Two rear levers help to carry a mower's cutting deck. Each is a 6 mm steel plate that swings 68 degrees about a 12 mm pin fixed in a frame rail. This part gives the lever its bearing length on the pin.

- The lever's outer face is 17 mm from the rail. Of that, keep 2 mm for a shim and play.
- A bronze bush, 14 mm outside and 20 mm long including a 1 mm flange, goes in from the rail's side. The flange runs against the shim.
- The lever's end around the pivot is 36 mm across.
- Deck load on the lever is 105 N, and about three times that in shocks. It acts beyond the lever's inner face, so it tries to tilt the lever on the pin.
- Bore and plate must end up square to each other.
- Two per machine, 2,000 a year, outdoors.

A 6 mm plate alone would rock on the pin, so the bush needs a long housing. The boss is 20 mm long and takes the bush's full 19 mm body.

Of the 17 mm beside the lever, the shim and play take 2 and the flange takes 1, which leaves a shoulder of 14 mm. The remaining 6 mm is a 22 mm spigot that fills the plate's thickness. The 26 mm shoulder stops against the plate and sets the boss square before it is welded. Around the 14 mm bore the spigot keeps a 4 mm wall, and the lever keeps about 7 mm around its hole.

I turn it from S235 bar and not from free-cutting steel, whose sulphur and lead would spoil the weld. Welding pulls the bore out of round, so it is reamed to size afterwards.

The model, in OpenSCAD:

```openscad
// Rear boss. z = 0 is its end toward the rail, 3 mm from it, and z points toward the lever; the bore is drawn as reamed after welding.

$fn = 96;

PLATE = 3;
LINK = 6;
HALF = 295;  // to the outside of a side plate
INSIDE = HALF - PLATE;
RAIL_W = 40;
RAIL_INSIDE = INSIDE - RAIL_W;
LEVER_Y = 236;
REAR_INSET = 4;  // the rear levers and hangers stand further in, so that their pins pass the gearboxes when the deck leans downhill
REAR_LEVER_Y = LEVER_Y - REAR_INSET;
BUSH_D = 14;
BUSH_FLANGE = 1;
BOSS_D = 22;
BOSS_SHOULDER_D = 26;
BOSS_L = 20;
PIVOT_SHIM = 1.5;  // picked to suit the welded widths
BOSS_Y = RAIL_INSIDE - PIVOT_SHIM - 0.5 - BUSH_FLANGE;  // outer end of a lever's boss

REAR_BOSS_STEP = BOSS_Y - REAR_LEVER_Y - LINK / 2;

// The outside of a lever's boss, as (radius, z); its shoulder is step long.
function boss_section(step) =
    let (r = BOSS_D / 2, R = BOSS_SHOULDER_D / 2)
    [[R - 0.5, 0], [R, 0.5], [R, step], [r, step], [r, BOSS_L - 0.5], [r - 0.5, BOSS_L]];

module boss(step) {
    r = BUSH_D / 2;
    rotate_extrude()
        polygon(concat(
            [[r, 0.5], [r + 0.5, 0]],
            boss_section(step),
            [[r + 0.5, BOSS_L], [r, BOSS_L - 0.5]]
        ));
}

boss(REAR_BOSS_STEP);
```
